- Carries three servo amplifiers on the outside of a robot's right frame wall, above the drive wheel, and keeps their cables off the tyre.
- Datum: wall's outer face for x outward, wheel axis for y, floor for z.
- Wall: M5 nuts at y ±162, z 181 and 250; two openings, 134 × 50 mm, centred at y ±85, z 221.
- Amplifiers: 76 × 60 × 40 mm deep, 250 g each, centred at y −102, 0 and 102, z 229. Each has a 4.5 mm hole 43 mm to either side. Plugs point down to z 191.
- Wheel: 150 mm diameter, from x 5 to 45; its top can rise to z 157.
- Room: a moving skirt at x 59 comes down to z 203; nuts overhead at z 262.
- 200 a year.

The amplifiers want a flat back and the cables want a floor, which one bend provides. The tray is 3 mm 5052-H32 sheet, laser cut, with a shelf bent out at 4 mm inside radius.

The shelf's underside is at z 160, 3 mm above the highest wheel position. It reaches 55 mm out, past the tyre's outer edge at 45 mm, and is 140 mm long. The cables lie between the shelf and the plugs, in 28 mm of height.

Clinched M4 nuts take the amplifiers, so a fitter can change one from outside without reaching behind. The nuts stand 2 mm proud of the back. All six fall within the wall's two openings, so the tray still lies flat on the wall.

With an amplifier fitted, the outer face is at 3 + 40 = 43 mm, which leaves 16 mm to the skirt. The back plate is 344 mm long to reach the wall's four nuts.

CAD program (CadQuery, mm):

```python
"""Drive tray."""

import cadquery as cq

SIDES = (1, -1)
CLEAR = {3: 3.4, 4: 4.5, 5: 5.5, 6: 6.6, 8: 9}  # clearance holes
CLINCH = {4: (5.4, 7.9, 2), 5: (6.4, 8.7, 2)}  # self-clinching nuts: hole, body and height
SHEET_T, SHEET_R = 3, 4  # aluminium sheet and its inside bend radius
TRAY_L, TRAY_TOP, TRAY_FOOT, SHELF_Z, SHELF_L, SHELF_W = 344, 260, 171, 160, 140, 55
TRAY_SCREWS = [(s * 162, z) for s in SIDES for z in (181, 250)]
UNIT_Z = 229
DRIVES_Y = (-102, 0, 102)
DRIVE_EARS = 43

DRIVE_BOLTS = [y + s * DRIVE_EARS for y in DRIVES_Y for s in SIDES]
nuts = DRIVE_BOLTS

shelf = (
    cq.Workplane("XZ")
    .polyline([
        (0, SHELF_Z),
        (SHELF_W, SHELF_Z),
        (SHELF_W, SHELF_Z + SHEET_T),
        (SHEET_T, SHELF_Z + SHEET_T),
        (SHEET_T, TRAY_TOP),
        (0, TRAY_TOP),
    ])
    .close()
    .extrude(SHELF_L / 2, both=True)
    .edges(cq.selectors.NearestToPointSelector((SHEET_T, 0, SHELF_Z + SHEET_T)))
    .fillet(SHEET_R)
    .edges(cq.selectors.NearestToPointSelector((0, 0, SHELF_Z)))
    .fillet(SHEET_R + SHEET_T)
)

sheet = (
    cq.Workplane("YZ")
    .center(0, (TRAY_TOP + TRAY_FOOT) / 2)
    .rect(TRAY_L, TRAY_TOP - TRAY_FOOT)
    .extrude(SHEET_T)
    .edges("|X")
    .fillet(5)
    .union(shelf)
    .copyWorkplane(cq.Workplane("YZ", origin=(SHEET_T, 0, 0)))
    .pushPoints(TRAY_SCREWS)
    .hole(CLEAR[5])
    .copyWorkplane(cq.Workplane("YZ", origin=(SHEET_T, 0, 0)))
    .pushPoints([(y, UNIT_Z) for y in nuts])
    .hole(CLINCH[4][0])
)

result = sheet
```
